- Holds the battery socket of a drone at the height where the pack's plug comes down on it, and gives the pack's latch an edge to hook under.
- Stands on a beam face that leans 12° aft, on two M5 screws 30 mm apart. Datum: midway between them, on that face.
- The socket's seat is level, centred 23.4 mm aft and 77 mm up. Its body below the seat is 71 x 17 mm and must float 1.5 mm every way. Two M4 screws, 94 mm apart, hold it through rubber bushes.
- The latch, 36 mm wide, hooks under a straight edge 16 mm aft of the socket's centre. Its barb lies 3.4 mm below the seat.
- The latch may pull up with the pack's weight, 130 N.
- Made 200 times a year, for damp and vibration.

A sheet bracket reaches from the leaning beam to a level seat with two bends: 12° to stand upright, then 90° to form the shelf. The latch settles the thickness. Its barb sits 3.4 mm below the seat, so a 3 mm sheet leaves it 0.4 mm of play.

I use 5052-H32, which bends at a radius of one thickness without cracking. The blank is 116 mm wide, to carry the two socket screws beside the window. The window is 74 x 20 mm, 1.5 mm larger than the socket all round. Pressed-in M4 nuts save holding a nut underneath.

The latch's 130 N act 37 mm from the upright and bend it with about 28 MPa. In the shelf's two sides, at the window's front corners, it is about 50 MPa. The weakest place is the lip behind the window, a strip 6 mm wide and 74 mm long, held at its ends by those sides. The latch pulls on the middle 36 mm of it, which puts about 1,110 N mm on 9 mm³ at each end, or about 120 MPa. The sheet yields at about 190 MPa, so the lip holds with a margin of 1.6.

The model, in FreeCAD:

```python
"""Socket tower. y runs up the beam's face from the sheet's lower edge, z aft; the face z = 3 lies on the beam. The brief's datum is at (0, 14, 3)."""

import FreeCAD as App
import Part
from FreeCAD import Vector
from math import radians

frame_pitch = 12
pad_screw_x = 15
pad_screw_z = 12
plate_t = 3
bend_k = 0.38
tower_half_width = 58
tower_bends = [(32, -frame_pitch), (85, 90)]
tower_socket_y, tower_screw, tower_window, tower_lip = 108, 47, (74, 20), 16
sides = (-1, 1)
X = Vector(1, 0, 0)

clearance = {3: 3.4, 4: 4.5, 5: 5.5, 6: 6.6, 8: 8.4}


def allowance(angle, t):
    """The flat length of a bend whose inside radius is one thickness."""
    return radians(abs(angle)) * t * (1 + bend_k)


def panel(bends, t, count):
    """Where the flat's coordinates lie after the first count bends."""
    place = App.Placement()
    for start, angle in bends[:count]:
        centre = 2 * t if angle > 0 else -t
        turn = App.Placement(Vector(0, start, centre), App.Rotation(X, angle))
        back = App.Placement(Vector(0, -start - allowance(angle, t), -centre), App.Rotation())
        place = place * turn * back
    return place


def folded(flat, half_width, bends, t):
    """A flat blank, bent about lines along X."""
    def piece(y0, y1, place):
        span = Part.makeBox(1000, y1 - y0, t + 2, Vector(-500, y0, -1))
        return flat.common(span).Solids[0].transformed(place.toMatrix())

    parts, done = [], -10
    for count, (start, angle) in enumerate(bends):
        place = panel(bends, t, count)
        parts.append(piece(done, start, place))
        a, b = -half_width, half_width
        edge = Part.Face(Part.makePolygon([
            Vector(a, start, 0), Vector(b, start, 0), Vector(b, start, t), Vector(a, start, t), Vector(a, start, 0)]))
        centre = Vector(0, start, 2 * t if angle > 0 else -t)
        bend = edge.revolve(centre, X if angle > 0 else -X, abs(angle))
        parts.append(bend.transformed(place.toMatrix()))
        done = start + allowance(angle, t)
    parts.append(piece(done, 900, panel(bends, t, len(bends))))
    return parts[0].multiFuse(parts[1:]).removeSplitter()


clinch_holes = {3: 4.2, 4: 5.4, 6: 8.7}


def upright_edges(shape, y0, y1):
    """The edges along Z whose centres lie between y0 and y1."""
    return [e for e in shape.Edges
            if abs(e.Vertexes[0].Z - e.Vertexes[-1].Z) > 1e-3 and y0 < e.CenterOfMass.y < y1]


def tower_blank():
    height = tower_socket_y + tower_lip
    blank = Part.makeBox(2 * tower_half_width, height, plate_t, Vector(-tower_half_width, 0, 0))
    blank = blank.makeFillet(4, upright_edges(blank, -1, 1))
    blank = blank.makeFillet(8, upright_edges(blank, height - 1, height + 1))

    width, depth = tower_window
    window = Part.makeBox(width, depth, plate_t + 2, Vector(-width / 2, tower_socket_y - depth / 2, -1))
    cuts = [window.makeFillet(3, upright_edges(window, 0, height))]
    for s in sides:
        cuts.append(Part.makeCylinder(clinch_holes[4] / 2, plate_t + 2, Vector(s * tower_screw, tower_socket_y, -1)))
        cuts.append(Part.makeCylinder(clearance[5] / 2, plate_t + 2, Vector(s * pad_screw_x, pad_screw_z + 2, -1)))
    return blank.cut(cuts)


def make_socket_tower():
    return folded(tower_blank(), tower_half_width, tower_bends, plate_t)


result = make_socket_tower()
Part.show(result)
```
